A robot arm stands on a cabinet cart, and its loads should go straight down into the cart's heavy base plate, not through the cabinet. Design the upright between them.

Datum is the top of the base plate, on the arm's axis. The underside of the arm's mounting plate, 149 mm across, is at 666 mm. A 3 mm deck surrounds the upright at 547 mm; its hole will be cut to suit. The nearest equipment stands 85 mm from the axis.

The arm and its load weigh about 30 kg and can apply a 200 N m moment in any direction. Sway shows at the massage head, some 930 mm out, so stiffness matters more than strength. Keep the column's share there under half a millimetre.

The arm's harness, three cables of about 2.5 mm, comes from a controller on the 0° side, low down, and rises inside to the mounting plate. Indoor use, 300 carts a year.

The moment can come from any side, so a round tube is the right section, and steel gives stiffness cheaply. A sawn length of S235 tube needs only one hole and welds directly to both plates and to the deck.

I choose 100 mm outside with a 5 mm wall, 666 mm long. Its second moment of area is 1.69 million mm⁴. Under 200 N m the top tilts by 200,000 × 666 / (210,000 × 1.69 million) = 0.00038 rad. At the head, 930 mm out, that is 0.35 mm, before counting any help from the deck. The same moment about the column's own axis is the worse case: it twists the top by 200,000 × 666 / (80,000 × 3.38 million) = 0.00049 rad, or 0.46 mm at the head. That is still under half a millimetre, but with little to spare. Stress is only 200,000 / 33,800 = 6 MPa. At 50 mm radius it stays well clear of the equipment and fits under the mounting plate.

The harness enters by a 25 mm hole at 0°, 70 mm above the base plate. That leaves room for a rubber grommet. The hole goes through one wall only, and at this low stress it doesn't weaken the tube noticeably.

CAD program (CadQuery, mm):

```python
"""Column."""

import cadquery as cq

SUNK = 0.2  # the cylinder that cuts a hole stands out this far past the wall
TOP = 800
PLINTH_T = 15
CASTOR_H = 100
COLUMN_D = 100
COLUMN_WALL = 5
ARM_PLATE_T = 19
COLUMN_PORT = 70
FLOOR = CASTOR_H + PLINTH_T

COLUMN_H, COLUMN_PORT_D = TOP - ARM_PLATE_T - FLOOR, 25
COLUMN_PORT_DEPTH = 10

port = (
    cq.Workplane("YZ", origin=(COLUMN_D / 2 - COLUMN_PORT_DEPTH, 0, COLUMN_PORT))
    .circle(COLUMN_PORT_D / 2)
    .extrude(COLUMN_PORT_DEPTH + SUNK)
)

result = (
    cq.Workplane("XY")
    .circle(COLUMN_D / 2)
    .circle(COLUMN_D / 2 - COLUMN_WALL)
    .extrude(COLUMN_H)
    .cut(port)
)
```
